This is the left cheek of the robot's lower arm, which carries the boom; 25 a year. Datum: shoulder axis, x forward, z up the arm, in mm.

The plate lies on the flank of a 6061 box spine, 40 wide, centred on x −42 from z 110 to 720. A matching right plate lies on the other flank. Three round parts cross both plates and must line up: a 45 shoulder boss at z 0, a 35 actuator pin at z 800 (stepped up to 45 in the right plate) and a 30 elbow pin at z 900, all at x 0. The actuator pin loads this plate with up to 26 kN.

The elbow pin's flange needs two M5 threads 44 apart. A cable gland, M16 × 1.5, sits at (−42, 454), and M4 cable clips at (−8, 580) and (−8, 730).

Room: 10.5 beside the spine at the shoulder. The boom's underside passes 34 from the elbow axis, turning from 61° nose up to 59° nose down, measured from square to the arm.

Flat 6061-T6, 10 mm thick, fits the 10.5 mm beside the spine and welds to it. The outline is laser cut.

Above z = 720 the spine has ended and the plates carry the arm alone. The plate is therefore widest there, about 140 mm, against 116 mm near the foot. At the actuator pin 26 kN bears with 26,000 / (35 × 10) = 74 MPa, and about 40 mm of metal stands ahead of the bore.

The boom's swing shapes the top. A 32 mm radius round the elbow keeps 2 mm under the boom's passing underside. The upper corners are drawn in to radii of 22 and 14 mm, so that they also stay below it at both ends of the swing.

Welding would pull separately finished bores out of line. The three large bores are therefore finished through both plates in one set-up, after the arm is welded. The M5, M4 and gland threads lie where their parts need them.

The model, in OpenSCAD:

```openscad
// Left arm plate. Here y runs up the arm (the brief's z), and z runs inward from the plate's outer face.

$fn = 96;

HEAVY_PIN = 30;
GLAND = 16;
CROSS_PIN_D = 35;
ARM_L = 900;
ARM_T = 10;
CROSS_PIN = 800;
BOSS_D = 45;
ELBOW_KEEPER_PCD = 44;
ARM_OUTLINE = [[0, 0, 40], [10, 110, 40], [36, 850, 22], [0, ARM_L, 32], [-70, 812, 14], [-26, 110, 40]];  // broad up to the elbow, where the boom's swing cuts its corners off
ARM_BOX_AT = [-32, 392];
ARM_PASS = [62, 10];
LEFT_ARM_CLIPS = [[-8, 580], [-8, 730]];

ARM_PASS_AT = [ARM_BOX_AT[0] - ARM_PASS[1], ARM_BOX_AT[1] + ARM_PASS[0]];

module disc(d, centres = [[0, 0]]) {
    for (c = centres)
        translate(c) circle(d = d);
}

// The band round circles [x, y, r].
module lobes(circles) {
    hull()
        for (c = circles)
            translate([c[0], c[1]]) circle(r = c[2]);
}

module arm_plate(cross_pin) {
    difference() {
        lobes(ARM_OUTLINE);
        disc(BOSS_D);
        disc(cross_pin, [[0, CROSS_PIN]]);
        disc(HEAVY_PIN, [[0, ARM_L]]);
    }
}

linear_extrude(height = ARM_T)
    difference() {
        arm_plate(CROSS_PIN_D);
        disc(5, [for (i = [-1, 1]) [i * ELBOW_KEEPER_PCD / 2, ARM_L]]);
        disc(GLAND, [ARM_PASS_AT]);
        disc(4, LEFT_ARM_CLIPS);
    }
```
